The front end of a hollow cantilever needs closing so that its four walls stay square to each other. A fitter must still be able to reach inside with fingers and a tool later.

Taking the middle of the opening as zero:
- The box's end is 120 wide over its side walls and 120 high.
- Its top and bottom walls have M5 threads in their ends at x = ±20, y = ±54.
- A thin cover, 4 mm, goes over the front. It has holes for M5 at those same four places and at x = ±54, y = ±20.
- The cover comes off for access, and its other four screws need something to hold them.

The load is small, since the turntable's weight goes back to the root. 15 a year, indoors.

I make it a flat 6061 plate, 126 x 124 x 12, cut by laser. It overlaps the box by 3 at each side and 2 above and below, so small errors in the walls' ends stay hidden.

Four 5.5 clearance holes at ±20, ±54 let long M5 screws pass through cover and plate into the top and bottom walls. They hold those walls at a fixed distance. The other four places, ±54, ±20, are tapped M5 in the plate itself. At 12 thick it gives the cover's short screws plenty of thread without a nut behind.

A 70 mm hole in the middle is the way in for fingers and a tool, and the cover shuts it. About 20 mm of metal remains between it and the nearest screw holes.

The long screws come out with the cover, and then nothing holds the plate. So the fitter keeps a hand on it, and before reaching in fastens it with two M5 x 20 screws, one into the top wall and one into the bottom. They take 8 mm of thread there. The long ones would go 4 mm deeper than with the cover on, and could jam at the thread's end.

The laser cuts the outline and the 70 mm hole. The eight screw holes are less than half as wide as the plate is thick, too narrow for a clean laser cut, so they are drilled in a jig: four at 5.5, and four at 4.2 that are then tapped M5. Last, the plate is anodised black.

The part in build123d (millimetres):

```python
"""Nose plate."""

from build123d import *

Z = Vector(0, 0, 1)
SIDES = (-1, 1)
HANGING = (Align.CENTER, Align.CENTER, Align.MAX)
CLEARANCE = {2.5: 2.9, 3: 3.4, 4: 4.5, 5: 5.5, 6: 6.6, 8: 9}


def level(points, z):
    return [(p[0], p[1], z) for p in points]


BOOM_HIGH = 120
NOSE_THICK = 12
NOSE_WIDE = 126
NOSE_SCREWS = [(a * i, b * j) for a, b in ((20, 54), (54, 20)) for i in SIDES for j in SIDES]


def facing(point, way):
    """The place of a hole or screw that goes in along way."""
    return Location(Plane(Vector(point), z_dir=-Vector(way)))


def boss(points, way, d, long, mode=Mode.ADD):
    with Locations(*[facing(p, way) for p in points]):
        Cylinder(d / 2, long, align=HANGING, mode=mode)


def drill(points, way, d, depth):
    boss(points, way, d, depth, Mode.SUBTRACT)


def prism(plane, outline, depth, mode=Mode.ADD, radius=0):
    with BuildSketch(plane) as shape:
        Polygon(*outline, align=None)
        if radius:
            fillet(shape.vertices(), radius)
    extrude(shape.sketch, amount=depth, dir=plane.z_dir, mode=mode)


def slab(x0, x1, y0, y1, z0, z1, radius, mode=Mode.ADD):
    """A block with round upright edges."""
    prism(Plane.XY.offset(z0), [(x0, y0), (x1, y0), (x1, y1), (x0, y1)], z1 - z0, mode, radius)


with BuildPart() as plate:
    slab(-NOSE_WIDE / 2, NOSE_WIDE / 2, -BOOM_HIGH / 2 - 2, BOOM_HIGH / 2 + 2, 0, NOSE_THICK, 2)
    drill(level(NOSE_SCREWS[:4], 0), Z, CLEARANCE[5], NOSE_THICK)
    drill(level(NOSE_SCREWS[4:], 0), Z, 5, NOSE_THICK)
    drill([(0, 0, 0)], Z, 70, NOSE_THICK)

result = plate.part
```
